A sprung arm follows the film's tension, and its vertical shaft swings 30° clockwise, seen from above. This part turns that swing into a distance for a sensor, and takes the spring's pull to the shaft.

Shaft axis = origin. The shaft is 16 mm thick here and can be drilled to suit. An analogue inductive sensor, 18 mm across, faces the axis from x −31. Its gap should start between 1 and 2 mm, grow by at least 2.5 mm over the swing and stay under 8 mm. The spring hooks onto a 12 mm post, pressed in at x 0, y −34 in the rest position, and pulls toward +x. At full swing it pulls with 645 N, or 19 N m.

A turning hub of 40 mm diameter stands at x 15, y 57. In height there are 14 mm, with the sensor's axis in the middle. 200 a year.

An inductive sensor needs metal, and steel gives it the most range, so one S235 plate serves as cam and lever. It is 10 mm thick and laser-cut.

The cam is a plain circle of 30 mm radius, set 6 mm off the shaft toward +y. At rest its edge is 1.6 mm from the sensor, measured on the sensor's axis. After 30° the centre has moved 6 × sin 30° = 3 mm away, and the gap is about 4.5 mm. The circle clears the turning hub by 3 mm. A tail 24 mm wide leads to the spring post and leaves 6 mm of metal round it. The +x side is cut flat at 16 mm.

The 16 mm bore is reamed, and so is the 12 mm hole, as a laser-cut one is too inexact to grip the pressed-in post. A 5 mm hole, drilled from both sides at mid-thickness, takes a spring pin through plate and shaft. It meets the flat side at 45°, where a drill would skid, so a 5 mm end mill starts it there. With 19 N m each shear plane carries 19 / 0.016 = 1.2 kN, about a seventh of what a heavy-duty pin holds.

The model, in FreeCAD:

```python
"""Dancer cam."""

import math
import FreeCAD as App
import Part
from FreeCAD import Vector

Z = Vector(0, 0, 1)


def polar(r, angle, centre=(0, 0)):
    return centre[0] + r * math.cos(math.radians(angle)), centre[1] + r * math.sin(math.radians(angle))


DANCER_T = 10
DANCER_JOURNALS = (12, 16)
SPRING_PIN_D = 5
CAM_PIN_ANGLE = 135
CAM_R = 30
CAM_LIFT = 3
CAM_TAIL = 34
CAM_FLAT = 16
CAM_PIN = Vector(*polar(1, CAM_PIN_ANGLE), 0)  # runs along the spring pin
POST_D = 12


def through(place, d, reach=20, axis=Z):
    """A cutter that reaches both ways from place along axis."""
    return Part.makeCylinder(d / 2, 2 * reach, place - axis * reach, axis)


tail_w = POST_D + 12

# off centre: the gap to the sensor grows with the film's pull
disc = Part.makeCylinder(CAM_R, DANCER_T, Vector(*polar(2 * CAM_LIFT, 90), 0))
tail = Part.makeBox(tail_w, CAM_TAIL, DANCER_T, Vector(-tail_w / 2, -CAM_TAIL, 0))
tail_end = Part.makeCylinder(tail_w / 2, DANCER_T, Vector(0, -CAM_TAIL, 0))
cam = disc.multiFuse([tail, tail_end]).removeSplitter()

cam = cam.cut(Part.makeBox(30, 80, DANCER_T + 2, Vector(CAM_FLAT, -40, -1)))
cam = cam.cut(through(Vector(0, 0, 0), DANCER_JOURNALS[1]))
cam = cam.cut(through(Vector(0, -CAM_TAIL, 0), POST_D))
cam = cam.cut(through(Vector(0, 0, DANCER_T / 2), SPRING_PIN_D, 2 * CAM_R, CAM_PIN))

result = cam.removeSplitter()
Part.show(result)
```
